A lifting screw hangs from bearings at the top of a mast and turns at up to 600 rpm. Its lower end must be steadied, not carried. Design the holder for the bearing there. Heights are from the top of the mast's foot plate.
- The bearing is a sealed 6206, 62 mm outside and 16 mm wide, already pressed onto the screw. It sits from 6 to 22 mm.
- The screw's 30 mm end reaches down to 4 mm.
- The screw may grow 0.6 mm longer than the mast when it is 30 K warmer. The bearing must be able to follow.
- The foot plate is steel, 19 mm thick, and can take screws.
- The screw's true line is found on assembly, and the holder must shift by 0.5 mm each way to meet it.
- One per truck, 100 trucks a year.

Since the foot carries no weight, the housing is a plain ring with a sliding seat. It is turned from C45, 98 mm across and 22 mm high, level with the top of the bearing.

The 62 mm seat is 18 mm deep for a 16 mm bearing. That leaves 2 mm under the outer ring, over three times the growth of 0.6 mm. A 4 mm lip with a 54 mm bore closes the seat below and stays well clear of the screw's end.

Four 7 mm holes on an 80 mm circle take M6 screws into the foot plate. Their 0.5 mm of play all round lets the housing settle on the screw's line before it is tightened, so no dowel is wanted. The circle leaves 5.5 mm of metal both to the seat and to the rim. Seat and outside are round about one axis, which makes this lathe work with only the screw holes left to drill.

CAD program (FreeCAD, mm):

```python
"""Foot housing."""

import math
import FreeCAD as App
import Part
from FreeCAD import Vector


def circle_of(diameter, count, first=0, at=(0, 0)):
    turns = [math.radians(first + 360 * k / count) for k in range(count)]
    return [(at[0] + diameter / 2 * math.cos(a), at[1] + diameter / 2 * math.sin(a)) for a in turns]


FOOT_SCREWS = circle_of(80, 4, 45)
FOOT_H = 22


def rod(diameter, z0, z1, points=((0, 0),)):
    """Round bars along z."""
    return [Part.makeCylinder(diameter / 2, z1 - z0, Vector(x, y, z0)) for x, y in points]


def turned(points):
    """Revolves a closed profile of (diameter, z) about the z axis."""
    corners = [Vector(d / 2, 0, z) for d, z in points]
    profile = Part.Face(Part.makePolygon(corners + corners[:1]))
    return profile.revolve(Vector(0, 0, 0), Vector(0, 0, 1), 360)


housing = turned([
    (54, 1), (56, 0),
    (96, 0), (98, 1),
    (98, FOOT_H - 1), (96, FOOT_H),
    (64, FOOT_H), (62, FOOT_H - 1),
    (62, 4), (54, 4),
])
housing = housing.cut(rod(7, 0, FOOT_H, FOOT_SCREWS))

result = housing
Part.show(result)
```
